Two control rods, each 3 mm thick, leave the front wall of a snow vehicle's hull through a window 22 mm wide and 35 high. Snow must stay out while they slide and swing.

Heights are from the window's lower edge, sideways positions from its middle. One rod is at +6 and moves between heights 13 and 25. The other is at -6 and moves between 5 and 31.5. In the travel position they stand at 23.6 and 24.5. At one extreme a rod end 5 mm thick and 6 high just touches the opening. On the wall's outside, a bracket's top edge is 4 mm below the window, and the wall ends at 39. There is free wall for 35 mm either side. Frost to -10 °C. 25 a year.

Bellows would need moulds and would have to follow both sliding and swinging. A slit sheet does both, so I laser-cut this from 1 mm EPDM, which stays soft in frost.

It overlaps the window by 4 mm at the sides and below, where it just meets the bracket, and by 3 mm above. That rim is bonded to the wall. The corners are rounded so they do not peel.

Each rod has its own slit, 0.4 wide, from height 1 to 34. The higher rod slopes at the top of its way, so its edge reaches 31.5 + 1.6 = 33.1, and 33.3 at the sheet's outer face: it would bear on the end of a slit to 33 and could tear the sheet. A slit to 34 clears it and still ends nearly 1 mm inside the window. At the travel position each slit widens to a 2.6 mm hole, which grips the 3 mm rod lightly and closes best where the rods stand most. Elsewhere the lips part round the rod and leave small gaps. It keeps snow out, but it is not watertight, and the hull needs drains.

The model, in CadQuery:

```python
"""Front seal. Y is from the window's middle and Z from the ground, so the window's lower edge is at Z = 47.

The sheet is drawn with its inner face at X = 0; the rods' places count X from the vehicle's middle wheels.
"""

import math
import cadquery as cq

NOSE_X = 136
SERVO_SHAFT = 10
SERVO_Z = 54
SEAL_T = 1
SEAL_SLIT = 0.4
SHORT_HORN, LONG_HORN = 14, 22
FRONT_SERVO_X = 104
LIFT_ROD_Y, PITCH_ROD_Y = 6, -6
LIFT_HORN, PITCH_HORN = 86, 92  # degrees above +X
CHEEK_REACH = 8
CRANK_H = 16
FRONT_WINDOW = ((-11, 11), (47, 82))
PUSH_Z, PUSH_L, BLADE_RAISED, PUSH_TUBES = 36, 110, 15, (38, 92)
PITCH_LEVER = 26


def polar(centre, r, degrees):
    return (centre[0] + r * math.cos(math.radians(degrees)), centre[1] + r * math.sin(math.radians(degrees)))


PUSH_PIVOT = (NOSE_X + CHEEK_REACH, PUSH_Z)
BLADE_PIVOT = polar(PUSH_PIVOT, PUSH_L, BLADE_RAISED)
RAMS = {
    "lift": (polar((FRONT_SERVO_X, SERVO_Z + SERVO_SHAFT), SHORT_HORN, LIFT_HORN), polar(polar(PUSH_PIVOT, PUSH_TUBES[0], BLADE_RAISED), CRANK_H, 90 + BLADE_RAISED), LIFT_ROD_Y),
    "pitch": (polar((FRONT_SERVO_X, SERVO_Z - SERVO_SHAFT), LONG_HORN, PITCH_HORN), (BLADE_PIVOT[0], BLADE_PIVOT[1] + PITCH_LEVER), PITCH_ROD_Y),
}
x = NOSE_X + SEAL_T / 2

(y0, y1), (z0, z1) = FRONT_WINDOW
part = (
    cq.Workplane("YZ", origin=(0, (y0 + y1) / 2, (z0 + z1 - 1) / 2))
    .rect(y1 - y0 + 8, z1 - z0 + 7)
    .extrude(SEAL_T)
    .edges("|X")
    .fillet(2)
)
for a, b, y in RAMS.values():
    # the higher rod's edge reaches z0 + 33.3
    slit = (
        cq.Workplane("YZ", origin=(0, y, (z0 + z1) / 2))
        .slot2D(z1 - z0 - 2 + SEAL_SLIT, SEAL_SLIT, 90)
        .extrude(SEAL_T)
    )
    rod_z = a[1] + (b[1] - a[1]) * (x - a[0]) / (b[0] - a[0])
    hole = cq.Workplane("YZ", origin=(0, y, rod_z)).circle(2.6 / 2).extrude(SEAL_T)
    part = part.cut(slit).cut(hole)

result = part
```
